- Bracket that carries a wheel and a screw jack outside a dolly's left frame rail, and serves as a step.
- Datum: the rail's outer face, at the wheel's centre. The face runs from 175 to 245 mm above the floor.
- The wheel's mounting face is 274 mm above the floor, 110 mm out. It has four M8 threads on a 76 mm circle, at 45 degrees, and may have a 40 mm pin through its middle.
- The wheel, 200 x 60 mm, may steer 48 degrees.
- The jack's nut, with a 26 mm spigot and 36 mm body, sits 195 mm out and 135 mm aft.
- Loads: 3.7 kN up from the wheel, bumps included; 2.45 kN up from the jack; 1,000 N from a person.
- Width limit: 290 mm out. Outdoors.
- Eight a year, two per dolly.

A deck with a web at each end gives the step, the wheel seat and the stiffness in one piece. It is laser cut from 6 mm S355 and bent twice at 10 mm inside radius.

The deck is 360 mm long, so the steered wheel swings clear of the jack's nut, and the nut of the web. It reaches 230 mm out.

The wheel's 3.7 kN in the middle of the 348 mm between the webs gives 320 N m. Across the 42 mm pin hole the section is 188 x 6² / 6 = 1,130 mm3, so the stress is about 284 MPa. S235 would yield.

The webs are 150 mm deep at the rail and 38 mm at the outer edge, as the moment falls. The jack stands near the aft web, which takes 89 % of its load. Where that web meets the rail's 70 mm face, this gives 2,450 x 0.89 x 195 / 4,900 = 87 MPa.

The model, in CadQuery:

```python
"""Left outrigger. x runs aft from the wheel's centre, y up from the deck's top (280 mm above the floor), z outboard from the rail's face."""

import cadquery as cq

DOLLY_HALF = 260
WHEEL_X = 370
DECK_X = 490
DECK_LENGTH = 360
DECK_SHEET = 6
GUSSET = (150, 38)
FORK_CIRCLE = 76
KINGPIN_D = 40
JACK_X = 455
JACK_AFT = 135

DECK_BEND, DECK_REACH = 10 + DECK_SHEET / 2, DECK_X - DOLLY_HALF
DECK_CORNER = DECK_BEND + DECK_SHEET / 2
hand = 1

centre = WHEEL_X - DOLLY_HALF

inside = (
    cq.Workplane("XY", origin=(0, -GUSSET[0], 0))
    .box(DECK_LENGTH - 2 * DECK_SHEET, GUSSET[0] - DECK_SHEET, DECK_REACH, centered=(True, False, False))
    .edges("|Z and >Y")
    .fillet(DECK_CORNER - DECK_SHEET)
)
taper = (
    cq.Workplane("YZ")
    .polyline([(-GUSSET[0], 0), (-GUSSET[0], DECK_REACH), (-GUSSET[1], DECK_REACH)])
    .close()
    .extrude(DECK_LENGTH, both=True)
)

part = (
    cq.Workplane("XY", origin=(0, -GUSSET[0], 0))
    .box(DECK_LENGTH, GUSSET[0], DECK_REACH, centered=(True, False, False))
    .edges("|Z and >Y")
    .fillet(DECK_CORNER)
    .cut(inside)
    .cut(taper)
)

# holes through the deck, placed from the kingpin
part = (
    part.copyWorkplane(cq.Workplane("XZ", origin=(0, 0, centre)))
    .pushPoints([(0, 0)])
    .circle((KINGPIN_D + 2) / 2)
    .cutBlind(DECK_SHEET)
    .polarArray(FORK_CIRCLE / 2, 45, 360, 4)
    .circle(9 / 2)
    .cutBlind(DECK_SHEET)
    .pushPoints([(hand * JACK_AFT, JACK_X - WHEEL_X)])
    .circle(26.4 / 2)
    .cutBlind(DECK_SHEET)
)

result = part
```
